Depths run down from the underside of a link; a tracked crawler hangs from it and swings 90° about this piece.

- Link: square pocket, 6.4 mm with 1.6 mm corner radii, 2.4 mm up into it; above it a countersunk 4.5 mm hole on the axis.
- Worm wheel, dowelled to the link: 8 mm bore, from 0 to 6.4 deep, widened to 10.4 mm over its top 1.9 mm.
- Crawler: bronze bush, bore 11.97 mm, from 6.7 to 21.0 deep, with a 22 mm flange facing down. The housing round it begins at 6.5.
- Free space below: a 23 mm recess, to 24.0 deep.
- End play of the crawler: 0.2 mm in all.
- The piece must not turn while it is fastened, and must keep the wheel on the crawler when the link is off.
- Sideways load on the bush: 1.1 kN at peak, 1.9 kN once in an overload. Greased, wet.
- 8 a year.

One turned piece can be bearing, clamp and keeper. Stainless 303 cuts well and stands the wet.

The journal is 11.93 mm, 0.04 under the bush. A 20 mm head, 2.5 mm thick, carries the crawler and stops 0.1 mm short of the bush's flange. The journal's shoulder presses the wheel against the link, 0.1 mm clear of the housing. Together that is the 0.2 mm of end play.

A 7.98 mm spigot centres the wheel. Its end is milled to a 6.36 mm square that the pocket keeps from turning, and stops 0.2 mm short of the pocket's floor, so that an M4 screw from above clamps the wheel and not the square. A groove of 7.2 mm takes a snap ring, which holds the wheel when the link is off.

At 1.9 kN, 7.45 mm below the shoulder, the journal bends with 14 N m: 85 N/mm² in 11.93 mm. The screw then sees about 2.5 kN, under an A2-70 M4's proof load of 3.9 kN.

The model, in build123d:

```python
"""Swivel pivot. Z points up, and the link's underside lies at z = 74.5."""

from math import radians, sin, tan
from build123d import *

X, Y, Z = Vector(1, 0, 0), Vector(0, 1, 0), Vector(0, 0, 1)
PITCH = {1.6: 0.35, 2: 0.4, 2.5: 0.45, 3: 0.5, 4: 0.7}  # ISO 261 coarse
LEAD_IN = 0.3
PLAY = 0.04  # off a shaft that runs in a reamed hole
SLIP = 0.02  # off a shaft that is pushed into one
TIGHT = 0.03  # on a shaft that is pressed into one
SQUARE, SQUARE_CORNER, SQUARE_DEPTH = 6.4, 1.6, 2.4  # the link's pocket, in which the pivot can't turn with its screw
PLATE_LOW = 74.5
TURRET_TOP = 68
BUSH_SEAT = 54.5
PIVOT_TOP = PLATE_LOW + SQUARE_DEPTH
SWIVEL_FLOAT = 0.1  # over the crawler's housing, whose top is TURRET_TOP, and under the bush's flange; both together exceed what housing, bush and pivot scatter
RING_GROOVE = 7.2
RING_WIRE = 0.8
RING_Z = 73.15


def outline(corners):
    """A face through corners (a, b), or (a, b, radius) where they are rounded."""
    ends, edges = [], []
    for before, corner, after in zip([corners[-1], *corners], corners, [*corners[1:], corners[0]]):
        here = Vector(corner[:2])
        back, on = (Vector(before[:2]) - here).normalized(), (Vector(after[:2]) - here).normalized()
        radius, half = corner[2] if len(corner) > 2 else 0, radians(back.get_angle(on)) / 2
        ends.append((here + back * (radius / tan(half)), here + on * (radius / tan(half))))
        if radius:
            edges.append(Edge.make_three_point_arc(ends[-1][0], here + (back + on).normalized() * (radius / sin(half) - radius), ends[-1][1]))
    edges += [Edge.make_line(a[1], b[0]) for a, b in zip(ends, [*ends[1:], ends[0]]) if (a[1] - b[0]).length > 1e-6]
    return Face(Wire(edges))


def frame(a0, b0, a1, b1, radius=0):
    return [(a0, b0, radius), (a1, b0, radius), (a1, b1, radius), (a0, b1, radius)]


def prism(along, start, end, shape, mode=Mode.ADD):
    """Extrudes corners or a face, drawn in (y, z) along X, in (x, z) along Y or in (x, y) along Z."""
    plane = Plane.YZ.offset(start) if along is X else Plane.XZ.offset(-start) if along is Y else Plane.XY.offset(start)
    with BuildSketch(plane) as section:
        add(outline(shape) if isinstance(shape, list) else shape)
    extrude(section.sketch, amount=end - start, dir=along, mode=mode)


def chamfered(section):
    """(radius, z) points of a turned section, which is given as (diameter, z) or (diameter, z, chamfer)."""
    corners, points = [Vector(corner[0] / 2, corner[1]) for corner in section], []
    for before, here, after, corner in zip([corners[-1], *corners], corners, [*corners[1:], corners[0]], section):
        points += [here + (other - here).normalized() * corner[2] for other in (before, after)] if len(corner) > 2 else [here]
    return [(point.X, point.Y) for point in points]


def turned(section, mode=Mode.ADD):
    """Revolves a turned section about Z."""
    with BuildSketch(Plane.XZ) as half:
        add(outline(chamfered(section)))
    revolve(half.sketch, axis=Axis.Z, mode=mode)


def holes(places, way, *steps):
    """Holes that run along way from places; steps are (diameter, depth) from the mouth down."""
    with BuildPart() as hole:
        turned([(0, steps[0][1]), *steps, *([(0, steps[-1][1])] if steps[-1][0] else [])])
    with Locations(*[Plane(Vector(place), z_dir=way) for place in places]):
        add(hole.part, mode=Mode.SUBTRACT)


def drill_point(d, depth):
    return (d, depth), (0, depth + d / 2 / tan(radians(70)))


def tapped(places, way, d, engaged):
    """Blind, for a screw that goes in so far."""
    thread, core = engaged + 1.75 * PITCH[d], d - PITCH[d]
    holes(places, way, (d, 0), (d, thread), (core, thread), *drill_point(core, thread + 1.75 * PITCH[d]))


def square(over=0):
    """A pivot's pocket about Z, so much larger a side."""
    half = SQUARE / 2 + over
    return outline(frame(-half, -half, half, half, SQUARE_CORNER + over))


def square_body(*rings):
    """Through (over, z) sections."""
    return Solid.make_loft([Pos(0, 0, z) * square(over).outer_wire() for over, z in rings], ruled=True)


def square_end(root, end):
    """Cuts the end of a pivot along Z to fit its pocket."""
    prism(Z, *sorted((root, end)), frame(-SQUARE, -SQUARE, SQUARE, SQUARE), Mode.SUBTRACT)
    add(square_body((-PLAY / 2, root), (-PLAY / 2, end + LEAD_IN * (1 if root > end else -1)), (-PLAY / 2 - LEAD_IN, end)))


WHEEL_SEAT = TURRET_TOP + SWIVEL_FLOAT
RING_SLOT = [RING_Z + way * (RING_WIRE + 0.1) / 2 for way in (-1, 1)]
PIVOT_HEAD, PIVOT_D = (BUSH_SEAT - 3.6, BUSH_SEAT - 1 - SWIVEL_FLOAT), 12 - PLAY - TIGHT  # the bush closes as it is pressed in
PIVOT_END, PIVOT_ROOT, PIVOT_THREAD = PIVOT_TOP - 0.2, PLATE_LOW - 0.1, 9
PIVOT_SECTION = [
    (0, PIVOT_HEAD[0]), (20, PIVOT_HEAD[0], 0.3), (20, PIVOT_HEAD[1]), (PIVOT_D, PIVOT_HEAD[1]), (PIVOT_D, WHEEL_SEAT, LEAD_IN), (8 - SLIP, WHEEL_SEAT),
    (8 - SLIP, RING_SLOT[0]), (RING_GROOVE, RING_SLOT[0]), (RING_GROOVE, RING_SLOT[1]), (8 - SLIP, RING_SLOT[1]), (8 - SLIP, PIVOT_END), (0, PIVOT_END),
]

with BuildPart() as pivot:
    turned(PIVOT_SECTION)
    square_end(PIVOT_ROOT, PIVOT_END)
    tapped([(0, 0, PIVOT_END)], -Z, 4, PIVOT_THREAD)

result = pivot.part
```
